The single driven wheel of a driverless pallet truck also steers, often turning on the spot. This is its tread.

- The steel hub's rim is 134 mm in diameter and 60 mm wide, with 1 mm chamfers at its edges. It has three grooves, 6 mm wide and 1.5 mm deep, at the middle and 20 mm to either side.
- The finished wheel must be 150 mm in diameter, as this sets the axle's height.
- On one side a gear case stands 34 mm from the wheel's mid-plane.
- Wheel load: 2.3 kN on level floor, up to 3.2 kN over bumps.
- Torque: 45 N m steady, 135 N m peak, both ways.
- Smooth, dry concrete, up to 1.0 m/s.
- One per truck, 300 trucks a year.

The tread has to grip concrete and carry 2.3 kN in only 8 mm of thickness. Polyurethane does both, and it can be cast straight onto the primed hub, so there is no separate ring to press on and no fastener.

It fills the hub's three grooves. These key it against the side push of steering on the spot, while the bond carries the drive torque: 135 N m at 67 mm radius is 2.0 kN, over 24,400 mm² of rim an average of 0.08 MPa.

The tyre is 58 mm wide. It ends where the rim's chamfers begin and leaves 5 mm to the gear case for the bulge under load. Chamfers of 3 mm at the tread's edges keep a sharp lip from being torn when the wheel turns standing still; 52 mm of flat tread remain.

The part in FreeCAD (millimetres):

```python
"""Drive tyre."""

import FreeCAD as App
import Part
from FreeCAD import Vector

WHEEL_D = 150
WHEEL_W = 60
WHEEL_HUB_D = 134
TYRE_KEY = (6, 1.5)  # width and depth of the grooves in a hub that its tyre keys into


def turn(profile):
    """Revolves a half section [(radius, z), ...] about z."""
    points = [Vector(r, 0, z) for r, z in profile]
    face = Part.Face(Part.makePolygon(points + points[:1]))
    return Part.makeSolid(face.revolve(Vector(0, 0, 0), Vector(0, 0, 1), 360))


def key_grooves(width):
    """Where each of a hub's three grooves starts and ends."""
    return [(k * width / 3 - TYRE_KEY[0] / 2, k * width / 3 + TYRE_KEY[0] / 2) for k in (-1, 0, 1)]


def keyed(d, width):
    """The grooves of a hub's rim, as part of a half section."""
    return [p for start, end in key_grooves(width) for p in ((d / 2, start), (d / 2 - TYRE_KEY[1], start), (d / 2 - TYRE_KEY[1], end), (d / 2, end))]


def tyre(outside, inside, width):
    r, half = outside / 2, width / 2 - 1
    return [(inside / 2, -half), (r - 3, -half), (r, 3 - half), (r, half - 3), (r - 3, half), (inside / 2, half), *keyed(inside, width)[::-1]]


DRIVE_TYRE = tyre(WHEEL_D, WHEEL_HUB_D, WHEEL_W)

result = turn(DRIVE_TYRE)
Part.show(result)
```
